In a robot's wrist, a small motor drives a strain wave reducer whose case is open at the back. One piece must join the two, centre them on each other and in the wrist, and close the grease room. Datum: the reducer's flange face, z toward the tool.

- **Reducer:** flange Ø79, spigot Ø54 reaching to z = −4, eight M4 screws on Ø71 from 22.5°. They pass on into the wrist casting. Its input hub, Ø18, also ends at z = −4.
- **Wrist casting:** front face at z = −3, bore Ø62 × 10 deep.
- **Motor:** face at z = −12, pilot Ø30 × 3, four M4 screws on Ø46 at 45°, put in from the motor's side.
- **Earth lead:** one M4 screw at (24.7, −3.5), also from behind.

The motor gives 0.96 N m at peak. The wrist's bending, at most 54 N m, passes through the clamped flange. Sealant is allowed. 1,500 a year.

Three round fits must share one axis, so the piece is turned, from 6061-T6 to keep the wrist light. The holes are milled afterwards.

A Ø79 flange, 3 mm thick, is clamped between reducer and casting by the eight screws. The bending therefore only presses on it. Behind it a Ø62 boss centres the piece in the wrist. In front a Ø54 recess, 5 mm deep, takes the reducer's spigot with 1 mm to spare at its floor. A Ø30 bore takes the motor's pilot.

Between the recess and the motor's face, 12 − 5 = 7 mm of metal remains. It holds the four M4 motor threads and the earth thread, ten turns each. These go right through. Thread lock seals the four motor screws; the earth screw goes in without it, so its tip needs sealant. The motor must be ordered with a shaft seal, which shuts the way along its shaft. With sealant under the reducer's flange and the motor's as well, the grease room is closed.

The aluminium is left bare, so the earth lead makes contact.

The part in CadQuery (millimetres):

```python
"""Motor adapter."""

import cadquery as cq

LEAD = 0.6
FIT = 0.03
M4, M4_CLEAR = 4, 4.5
J6_MOTOR_PILOT, J6_MOTOR_PCD = 30, 46
W17_FLANGE = 79
W17_SPIGOT = 54
W17_SPIGOT_L = 4
W17_CASE_PCD = 71
ADAPTER_T, ADAPTER_BOSS, ADAPTER_L = 3, 62, 12
ADAPTER_EARTH = (24.7, -3.5)


def adapter_profile():
    flange, boss, register, pilot = W17_FLANGE / 2, (ADAPTER_BOSS - FIT) / 2, W17_SPIGOT / 2, J6_MOTOR_PILOT / 2
    return [
        (pilot + LEAD, -ADAPTER_L),
        (boss - LEAD, -ADAPTER_L),
        (boss, LEAD - ADAPTER_L),
        (boss, -ADAPTER_T),
        (flange, -ADAPTER_T),
        (flange, 0),
        (register + LEAD, 0),
        (register, -LEAD),
        (register, -W17_SPIGOT_L - 1),
        (pilot, -W17_SPIGOT_L - 1),
        (pilot, LEAD - ADAPTER_L),
    ]


adapter = cq.Workplane("XZ").polyline(adapter_profile()).close().revolve(360, (0, 0, 0), (0, 1, 0))

# case screws
adapter = adapter.copyWorkplane(cq.Workplane("XY")).polarArray(W17_CASE_PCD / 2, 22.5, 360, 8).hole(M4_CLEAR)

# motor and earth screws
adapter = adapter.copyWorkplane(cq.Workplane("XY")).polarArray(J6_MOTOR_PCD / 2, 45, 360, 4).hole(M4)
adapter = adapter.copyWorkplane(cq.Workplane("XY")).pushPoints([ADAPTER_EARTH]).hole(M4)

result = adapter
```
